Food bowl for a small rodent's cage, 50,000 a year.

It stands loose on a flat plastic floor. It should hold at least 15 ml of dry feed, and a 200 g animal that leans on the rim must not tip it. The animal gnaws whatever edge it can get its teeth round. The owner lifts the bowl out through a 246 × 170 mm door and washes it every week, so it must not be heavy or hold feed in corners.

Tipping decides the outline. The bowl is 60 mm across near the floor but only 53 mm at the top, so paws on the rim press inside the foot and cannot turn it over. A slightly wider edge runs round the base.

Polypropylene stands gnawing and washing. A solid rim of this width would sink and cool slowly, so the bowl is a double wall of 1.8 mm, hollow and open below, with the mould's core rising between dish and outer wall. To the animal the rim is a rounded ridge 4.6 mm wide, not a thin edge.

The dish holds about 22.6 ml up to its three notches, and a 10 mm radius round its bottom leaves no corner for feed. A crease runs down the outside from each notch. The gate is in the side of the foot, so no stub stands under the base and the bowl sits flat.

CAD program (CadQuery, mm):

```python
"""Bowl."""

from math import degrees, radians, sin, tan
import cadquery as cq

BOWL_D = 60
BOWL_TOP_D = 53
BOWL_H = 27
BOWL_T = 1.6
BOWL_RIM, BOWL_ROUND, BOWL_FOOT = 4.6, 2.1, 0.8
DISH_D, DISH_Z, DISH_ROUND = 38, 3.6, 10  # hollow between dish and outer wall
NOTCHES, NOTCH_AT, NOTCH_DEPTH, NOTCH_ANGLE = 3, 83, 5, 60
NOTCH_ANGLES = [NOTCH_AT + k * 360 / NOTCHES for k in range(NOTCHES)]


def bowl_form(skin):
    """The bowl as a solid block, shrunk by skin except underneath."""
    crest, spread = BOWL_H - skin, tan(radians(NOTCH_ANGLE / 2))
    root = BOWL_H - NOTCH_DEPTH - skin / sin(radians(NOTCH_ANGLE / 2))
    dish_corner = (DISH_D / 2 + skin, DISH_Z - skin)
    profile = (
        cq.Sketch()
        .polygon([
            (0, -skin),
            (BOWL_D / 2 - skin, -skin),
            (BOWL_TOP_D / 2 - skin, crest),
            (BOWL_TOP_D / 2 - BOWL_RIM + skin, crest),
            dish_corner,
            (0, DISH_Z - skin),
            (0, -skin),
        ])
        .vertices(">Y")
        .fillet(BOWL_ROUND - skin)
        .reset()
        .vertices(cq.selectors.NearestToPointSelector((*dish_corner, 0)))
        .fillet(DISH_ROUND + skin)
        .reset()
    )
    form = cq.Workplane("XZ").placeSketch(profile).revolve(360, (0, 0, 0), (0, 1, 0))

    notch_profile = (
        cq.Sketch()
        .polygon([(0, root), (12 * spread, root + 12), (-12 * spread, root + 12), (0, root)])
        .vertices("<Y")
        .fillet(0.6 + skin)
        .reset()
    )
    notch = cq.Workplane("YZ").placeSketch(notch_profile).extrude(BOWL_D)
    for angle in NOTCH_ANGLES:
        form = form.cut(notch.rotate((0, 0, 0), (0, 0, 1), angle))
    return form


lean = degrees((BOWL_D - BOWL_TOP_D) / 2 / BOWL_H)
foot = cq.Workplane(obj=cq.Solid.makeCone(BOWL_D / 2 + BOWL_FOOT, BOWL_D / 2 - 0.6, 3.5))
bowl = bowl_form(0).union(foot).cut(bowl_form(BOWL_T))

# a crease runs down from each notch
crease = (
    cq.Workplane(obj=cq.Solid.makeCone(1.3, 1.7, BOWL_H + 1))
    .rotate((0, 0, 0), (0, 1, 0), -lean)
    .translate((BOWL_D / 2 + 0.9, 0, -1))
)
for angle in NOTCH_ANGLES:
    bowl = bowl.cut(crease.rotate((0, 0, 0), (0, 0, 1), angle))

result = bowl
```
